A robot's turret is driven through this part, which also holds the grease of the first gear pair. Heights are from its top face, angles about the turning axis.

- Top: the turret, nine M10 and two 8 mm dowels on a 264 circle. Its flat seat begins 112 mm out and is cut away round the motor; inside that it is open.
- Top, 80 mm out at 258°: a motor with 110 mm pilot and four M8 on 130. Its 44 mm pinion reaches 36 mm down.
- Top, inside the turret: a cable junction, its middle 82 mm out at 90°, on two M4 88 mm apart; three M6 earth screws, one 100 mm out at 180° and a pair at 0°, 16 mm apart.
- In the rim at 180°, 8 mm down: a 4 mm gauge pin that finds the axis's zero.
- Below: the reducer's output, 170 mm across, face at −45; twelve M10 threads on a 150 circle, the first at 252°. The reducer's standing case begins 4 mm lower.
- In the middle: a 124 mm gear and a 38 mm cable tube, pressed in.
- All turns inside a 303 mm bore.
- A stop must meet a padded pin, 32 mm across, 135 mm out at 180°, top at −30, not before 165° either way. Force 20 kN.
- Peak torque 1,225 N m; 200 a year.

Motor, turret and reducer all meet here, so one stiff casting carries them. Ductile iron stands the blow on the stop and holds threads well.

A 296 mm disc, 16 mm thick, takes the turret. Below it a 192 mm hub, swollen around the pinion, reaches down and centres on the output with a 3 mm register. The core leaves a 131 mm room for the gear. The motor's pilot covers three of the twelve output threads, so nine M10 screws remain. At 30 kN each they hold 9 × 30 × 0.1 × 75 = 2,000 N m by friction.

The stop is a rib, 24 mm wide and 32 mm high, which runs out to 142 mm and meets the pad at 168°. Taken as a free lever, it would see 20 kN × 39 mm on 3,070 mm³, about 250 N/mm². The disc above holds it along its whole length, and 8 mm fillets ease its root. Grease goes in through a plug on top.

Four 7 mm drains pierce the disc 105 mm out, where they open inside the turret and still clear the hub's root at 100 mm. At 122 mm they would lie wholly under the turret's seat, 6.5 mm beyond its inner edge at 112 mm, and be shut.

CAD program (FreeCAD, mm):

```python
"""Gear case. Holds the J1 grease; its faces toward reducer and motor are sealed with liquid gasket."""

import math
import FreeCAD as App
import Part
from FreeCAD import Vector

UP = Vector(0, 0, 1)
DOWN = Vector(0, 0, -1)
BACK = Vector(-1, 0, 0)
DECK_Z, RISER_H = 225, 260  # top of the carriage
BASE_Z = DECK_Z + RISER_H
TURRET_Z = BASE_Z + 140  # face between J1 gear case and turret
DRAFT, STOCK, LEAD_IN = 1, 2, 0.6  # castings' draft and machining stock; chamfer at the mouth of a seat
BORED_UP_TO, MILLED_PLAY = 100, 0.06  # a larger seat is circled out with an end mill, and is so much wider
PITCH = {3: 0.5, 4: 0.7, 5: 0.8, 6: 1, 8: 1.25, 10: 1.5, 12: 1.75, 16: 2, 20: 2.5}
CLEAR = {3: 3.4, 4: 4.5, 5: 5.5, 6: 6.6, 8: 9, 10: 11, 12: 13.5, 16: 17.5, 20: 22}
HEAD = {3: 5.5, 4: 7, 5: 8.5, 6: 10, 8: 13, 10: 16, 12: 18, 16: 24, 20: 30}  # ISO 4762


def polar(radius, angle, centre=(0, 0)):
    return centre[0] + radius * math.cos(math.radians(angle)), centre[1] + radius * math.sin(math.radians(angle))


def ring(circle, count, start=0, centre=(0, 0)):
    return [polar(circle / 2, start + 360 * k / count, centre) for k in range(count)]


def holes(way, level, spots, d, depth):
    """Like holes in one level face that looks along way."""
    return [Part.makeCylinder(d / 2, depth, Vector(x, y, level), way * -1) for x, y in spots]


def tapped(way, level, spots, size, depth, through=False):
    tools = holes(way, level, spots, size, depth)
    if not through:
        pitch = PITCH[size]
        tools += holes(way, level, spots, size - pitch, depth + 3 * pitch)
    return tools


def clearance(way, level, spots, size, depth, sunk):
    head = HEAD[size] + (0.5 if size < 8 else 2)
    return holes(way, level, spots, CLEAR[size], depth) + holes(way, level, spots, head, sunk)


def seat(way, level, spot, d, depth):
    d += MILLED_PLAY * (d > BORED_UP_TO)
    lead_in = Part.makeCone(d / 2 + LEAD_IN, d / 2, LEAD_IN, Vector(spot[0], spot[1], level), way * -1)
    return holes(way, level, [spot], d, depth) + [lead_in]


MOTOR_PILOT, MOTOR_CIRCLE = 110, 130

J1_MOTOR_ANGLE = 258
J1_UNIT_HEIGHT = 50  # of the output face
J1_UNIT_OUTPUT = 170
J1_OUTPUT_SPOTS = ring(150, 12, J1_MOTOR_ANGLE - 6)
WEB_Z = (25, 45)  # the floor that carries the reducer
STOP_R = 135
J1_MODULE, J1_PINION_TEETH, J1_WHEEL_TEETH = 2, 20, 60
J1_PINION_TIP = J1_MODULE * (J1_PINION_TEETH + 2)
J1_WHEEL_TIP = J1_MODULE * (J1_WHEEL_TEETH + 2)
J1_CENTRES = J1_MODULE * (J1_PINION_TEETH + J1_WHEEL_TEETH) / 2
J1_MOTOR_AT = polar(J1_CENTRES, J1_MOTOR_ANGLE)
J1_SEAT_Z = BASE_Z + WEB_Z[1] - TURRET_Z
J1_OUTPUT_Z = J1_SEAT_Z + J1_UNIT_HEIGHT
GEAR_CASE_D, GEAR_CASE_ROOF, GEAR_CASE_HUB, REGISTER = 296, 16, 192, 3
GEAR_CASE_LOW = J1_OUTPUT_Z - REGISTER
J1_RIB_END, J1_RIB_W, J1_RIB_ROOT = STOP_R + 7, 24, 4  # runs out from the hub, and meets the stop pin's sleeve at 168 degrees
TURRET_BOLTS = [polar(132, angle) for angle in (35, 60, 95, 125, 155, 185, 212, 305, 325)]
TURRET_PINS = [polar(132, angle) for angle in (0, 170)]
JUNCTION_AT = (0, 82)
JUNCTION_EARS = 44
JUNCTION_SPOTS = [(JUNCTION_AT[0] + side * JUNCTION_EARS, JUNCTION_AT[1]) for side in (-1, 1)]
GEAR_CASE_TOP = Part.makeBox(310, 310, STOCK + 3, Vector(-155, -155, 0))
GEAR_CASE_SOLE = Part.makeBox(265, 223, STOCK + 3, Vector(-115, -118, GEAR_CASE_LOW - STOCK - 3))
GEAR_CASE_BOLTS = clearance(UP, 0, J1_OUTPUT_SPOTS[2:11], 10, -J1_OUTPUT_Z, 11)
GEAR_CASE_PILOT = seat(UP, 0, J1_MOTOR_AT, MOTOR_PILOT, REGISTER)
GEAR_CASE_POCKET = holes(UP, -REGISTER, [J1_MOTOR_AT], J1_PINION_TIP + 4, 36)
GEAR_CASE_BORE = seat(DOWN, -GEAR_CASE_ROOF, (0, 0), 38, GEAR_CASE_ROOF)
GEAR_CASE_THREADS = (
    tapped(UP, 0, ring(MOTOR_CIRCLE, 4, 45, J1_MOTOR_AT), 8, GEAR_CASE_ROOF + 3)
    + tapped(UP, 0, TURRET_BOLTS, 10, GEAR_CASE_ROOF, True)
    + tapped(UP, 0, JUNCTION_SPOTS, 4, 8)
    + tapped(UP, 0, [polar(45, 150)], 10, GEAR_CASE_ROOF, True)
    + tapped(UP, 0, [(-100, 0), (100, -8), (100, 8)], 6, 11)
)
GEAR_CASE_DOWELS = holes(UP, 0, TURRET_PINS, 8, 10)
GEAR_CASE_DRAINS = holes(UP, 0, [polar(105, angle) for angle in (50, 140, 198, 342)], 7, GEAR_CASE_ROOF)  # between the hub's root and the turret's seat
GEAR_CASE_REGISTER = seat(DOWN, GEAR_CASE_LOW, (0, 0), J1_UNIT_OUTPUT, REGISTER)
GEAR_CASE_ZERO = [Part.makeCylinder(2, 10, Vector(-GEAR_CASE_D / 2, 0, -8), BACK * -1)]


def hub_outline(z, inset=0):
    """Runs anticlockwise round the hub, the motor's boss and the rib."""
    hub, boss, corner, root = GEAR_CASE_HUB / 2, 34, 4, 2 * J1_RIB_ROOT
    spread = math.degrees(math.acos((hub - boss) / J1_CENTRES))
    first, last = J1_MOTOR_ANGLE - spread, J1_MOTOR_ANGLE + spread
    root_y = J1_RIB_W / 2 + root
    root_x = math.sqrt((hub + root) ** 2 - root_y ** 2)
    lean = math.degrees(math.atan2(root_y, root_x))
    corner_x, corner_y = J1_RIB_END - corner, J1_RIB_W / 2 - corner
    arcs = [  # centre, radius, first and last angle
        ((0, 0), hub - inset, lean, first),
        (J1_MOTOR_AT, boss - inset, first, last),
        ((0, 0), hub - inset, last, 360 - lean),
        ((root_x, -root_y), root + inset, 180 - lean, 90),
        ((corner_x, -corner_y), corner - inset, -90, 0),
        ((corner_x, corner_y), corner - inset, 0, 90),
        ((root_x, root_y), root + inset, 270, 180 + lean),
    ]
    curves = [[Vector(*polar(r, angle, c), z) for angle in (a, (a + b) / 2, b)] for c, r, a, b in arcs]
    edges = []
    for curve, following in zip(curves, curves[1:] + curves[:1]):
        edges.append(Part.Arc(*curve).toShape())
        if curve[2].distanceToPoint(following[0]) > 1e-6:
            edges.append(Part.LineSegment(curve[2], following[0]).toShape())
    return Part.Wire(edges)


def gear_case_pattern():
    slope = math.tan(math.radians(DRAFT))
    height = GEAR_CASE_ROOF + STOCK
    roof = Part.makeCone(GEAR_CASE_D / 2 - height * slope, GEAR_CASE_D / 2, height, Vector(0, 0, -GEAR_CASE_ROOF))
    end = GEAR_CASE_LOW - STOCK
    hub = Part.makeLoft([hub_outline(-GEAR_CASE_ROOF), hub_outline(end, (-GEAR_CASE_ROOF - end) * slope)], True, True)
    case = roof.fuse(hub)
    root = [e for e in case.Edges if abs(e.CenterOfMass.z + GEAR_CASE_ROOF) < 1e-4 and e.Length < math.pi * GEAR_CASE_HUB]
    return case.makeFillet(J1_RIB_ROOT, root)


def gear_case_core():
    start = GEAR_CASE_LOW - STOCK
    height = -GEAR_CASE_ROOF - start
    radius = (J1_WHEEL_TIP + 7) / 2
    core = Part.makeCone(radius, radius - height * math.tan(math.radians(DRAFT)), height, Vector(0, 0, start))
    return core.makeFillet(2, [e for e in core.Edges if abs(e.CenterOfMass.z + GEAR_CASE_ROOF) < 1e-4])


case = gear_case_pattern()
case = case.cut(gear_case_core())
case = case.cut(GEAR_CASE_TOP).cut(GEAR_CASE_SOLE)
for tool in (GEAR_CASE_REGISTER + GEAR_CASE_PILOT + GEAR_CASE_POCKET + GEAR_CASE_BORE + GEAR_CASE_BOLTS
             + GEAR_CASE_THREADS + GEAR_CASE_DOWELS + GEAR_CASE_DRAINS + GEAR_CASE_ZERO):
    case = case.cut(tool)

result = case.removeSplitter()
Part.show(result)
```
